- Fixed half of a door hinge on a vacuum chamber's housing. One block stands below the lower door leaf and bears the 8 kg door; one lies above the upper leaf and keeps the door from being lifted off.
- Datum: the hinge axis. The housing's front plate is 15 mm behind it, with 5.5 mm holes 21 and 37 mm to the right.
- Each holds two hardened 6 mm pins: the hinge pin, standing out 12 mm, and a stop pin 11 mm to the right, standing out 8 mm.
- The bronze lower leaf turns on its block.
- The door's sheet rim swings round the block through 100°. Shut, its inner face is 8.5 mm left of the axis and its rear edge 6 mm behind it.
- Load: 50 N at the handle, 340 mm from the axis, against both stop pins.
- Dry indoor air. 60 a year.

The hard case is a user pulling the open door against its stops: 50 x 340/11 = 1,545 N, or 773 N on each stop pin. It acts 4 mm outside a seat 14 mm deep and 6 mm wide. The peak pressure there is 773/84 + 6 x 773 x 11/(6 x 14²) = 53 MPa, which stainless 304 bears easily.

At 14 mm high, it lets pins 26 and 22 mm long stand out 12 and 8 mm. Their seats go right through at 5.98 mm and are reamed in one set-up, so the pins stand parallel. The same block then serves above and below.

Round the axis the block is only 12 mm thick. The part that reaches back to the housing starts 14 mm to the right. This leaves the rim free to swing in behind the axis, with 1.3 mm to spare at 100°. Two M5 threads take screws from inside the housing, so none shows.

The model, in OpenSCAD:

```openscad
// Hinge block.

$fn = 96;

PIN_PRESS = 0.02;
NOSE = 1;
DOOR_AXIS = [-180, -14];
LEAF_H = 14;
BLOCK_SCREW_X = [21, 37];
STOP_PIN_OFF = 11;
DOOR_PIN_D = 6;
TAP_DRILL = 4.2;  // M5
PITCH = 0.8;

seat = NOSE - DOOR_AXIS[1];
eps = 0.01;

// A hole down along -z from the origin.
module drill(d, depth) {
    translate([0, 0, -depth])
        cylinder(d = d, h = depth + eps);
}

// Blind threads, their core holes two pitches deeper.
module tap(d, depth) {
    drill(d, depth);
    drill(TAP_DRILL, depth + 2 * PITCH);
}

module leaf_profile() {
    // arm with rounded corners
    hull() {
        for (y = [-0.5, 0.5])
            translate([-0.5, y]) circle(r = 5.5);
        translate([42, -4]) circle(r = 2);
        translate([43, 5]) square(1);
    }

    // block up to the seat
    translate([14, 0]) square([30, seat]);

    // fillet between arm and block
    difference() {
        translate([10.5, 5]) square([4.5, 4.5]);
        translate([10.5, 9.5]) circle(r = 3.5);
    }
}

module leaf() {
    difference() {
        translate([0, 0, -LEAF_H])
            linear_extrude(height = LEAF_H)
                leaf_profile();

        for (x = [0, STOP_PIN_OFF])
            translate([x, 0, 0])
                drill(DOOR_PIN_D - PIN_PRESS, LEAF_H + eps);

        for (x = BLOCK_SCREW_X)
            translate([x, seat, -LEAF_H / 2])
                rotate([-90, 0, 0])
                    tap(5, 12);
    }
}

leaf();
```
